Your part is the surface a welding robot is bolted to, on a tube frame 500 by 600 mm over its outside. Take the centre as datum, with x along the 500 side.

Under it run 57.15 mm square tubes: one round the whole edge, and two bearers parallel to the long sides, centred at x = ±90. The robot's base has four M16 bolts at x = ±150, y = ±150, with nuts underneath. It is about 360 mm across and has its own levelling screws, so distortion can be shimmed out.

At each bolt the base pulls or pushes with up to 6 kN when the arm brakes. The cell is dusty and splashed. We build 300 a year.

The bolts come down between a bearer and the edge tube, where the plate spans 74 mm unsupported. That leaves room for nuts and a spanner, but the plate must carry the bolt load in bending.

With the bolt 31 mm from the bearer, the moment is 6,000 × 31 × 43 / 74 = 108 N m. Counting only a 74 mm wide strip, less the 18 mm hole, 9.53 mm plate sees about 128 MPa. S235 yields at 235, so this stock thickness is ample, and it welds to the frame without preparation.

The outline is 500 by 600 mm, flush with the tubes, with 5 mm corner radii like theirs. The four holes are 18 mm, 2 mm over the M16 bolts. A laser cuts the outline, and the holes are drilled. I leave the face unmachined, because the base is levelled on its own screws.

The part in CadQuery (millimetres):

```python
"""Table top."""

import cadquery as cq

CLEAR = {3: 3.4, 4: 4.5, 5: 5.5, 6: 6.6, 8: 9, 10: 11, 12: 13.5, 16: 18}
THICK = 9.53
TABLE_SIZE = (500, 600)
TABLE_CORNER = 5
ANCHOR_SQUARE = 300

result = (
    cq.Workplane("XY")
    .rect(*TABLE_SIZE)
    .extrude(THICK)
    .edges("|Z")
    .fillet(TABLE_CORNER)
    .faces(">Z")
    .workplane(origin=(0, 0, THICK))
    .rarray(ANCHOR_SQUARE, ANCHOR_SQUARE, 2, 2)
    .hole(CLEAR[16])
)
```
